Sleeve for a robot's elbow, to sit on the shaft between two 6807 bearings (35 × 47 × 7 mm).

From the lower bearing's underside, the upper bearing's top is at 36 mm. A fixed sleeve of 43.3 mm bore, 22 mm long, already sets the outer rings' distance; yours turns inside it. The shaft is 35 mm in diameter. The inner rings' end faces reach to 38.8 mm and have a 0.3 mm chamfer at the bore.

A nut on the shaft clamps pulley, rings and sleeve together with up to 8 kN. It must go tight without pressing on the balls.

The space is closed and dry. We build 100 elbows a year.

To keep the nut's force off the balls, the inner rings must stand exactly as far apart as the outer ones. So the length is 22 mm, the same as the fixed sleeve, and it is the one size here that needs care. The two sleeves must match within 0.02 mm, which the bearings' own end play of a few hundredths takes up; an ordinary turning tolerance of ±0.2 mm would load the balls.

The rest follows from a narrow ring face. I turn the piece from 6061 tube with a 35.1 mm bore, which slides on the shaft, and 39 mm outside. It stays 2.15 mm clear of the fixed sleeve round it.

The outer edges have 0.3 mm chamfers, which bring the contact in to 38.4 mm, inside the ring's own face. Between that and the ring's chamfer about 163 mm² carry the load: 8 kN gives 49 MPa. The alloy yields at over five times that, so steel isn't needed.

The model, in build123d:

```python
"""Elbow inner spacer; z = 0 is its lower end, 7 mm above the lower bearing's underside."""

from functools import cache
from build123d import *

BEARINGS = {"698": (8, 19, 6), "6001": (12, 28, 8), "6904": (20, 37, 9), "6807": (35, 47, 7), "6809": (45, 58, 7)}
BRACKET_Y = (71, 77, 97)
HOUSING_SEAT = 24
LIP = 2  # under a joint's lower bearing
SHOULDER_SUNK = 36  # the shoulder's lower bearing lies so far down in the fixed pulley, 53 from the upper one
ELBOW_SEAT = 38
WRIST_H = 20
WRIST_SPIGOT = (44, 16)


@cache
def lathed(*profile):
    """A solid about Z from corners (diameter, z), or (diameter, z, chamfer)."""
    corners, points = [Vector(c[0] / 2, 0, c[1]) for c in profile], []
    for k, (corner, given) in enumerate(zip(corners, profile)):
        near = (corners[k - 1], corners[(k + 1) % len(corners)])
        points += [corner + (other - corner).normalized() * given[2] for other in near] if len(given) > 2 else [corner]
    return Solid.revolve(Face(Wire.make_polygon(points)), 360, Axis.Z)


def turned(*profile, mode=Mode.ADD):
    add(lathed(*profile), mode=mode)


SEATS = {"6001": BRACKET_Y[2] - BRACKET_Y[0], "6809": HOUSING_SEAT + SHOULDER_SUNK + LIP, "6807": ELBOW_SEAT, "6904": WRIST_H + WRIST_SPIGOT[1]}  # with their lips


def sleeve_profile(bore, outside, length):
    return (bore, 0), (outside, 0, 0.3), (outside, length, 0.3), (bore, length)


def spacer_profile(bearing, inner=False):
    """A joint has one between its outer rings and an equal one between its inner rings, so that the nut clamps solid and the balls bear none of it."""
    d, outside, width = BEARINGS[bearing]
    return sleeve_profile(*((d + 0.1, d + 4) if inner else (outside - 3.7, outside - 0.1)), SEATS[bearing] - LIP - 2 * width)


def lathe_piece(*profile):
    with BuildPart() as piece:
        turned(*profile)
    return piece.part


result = lathe_piece(*spacer_profile('6807', inner=True))
```
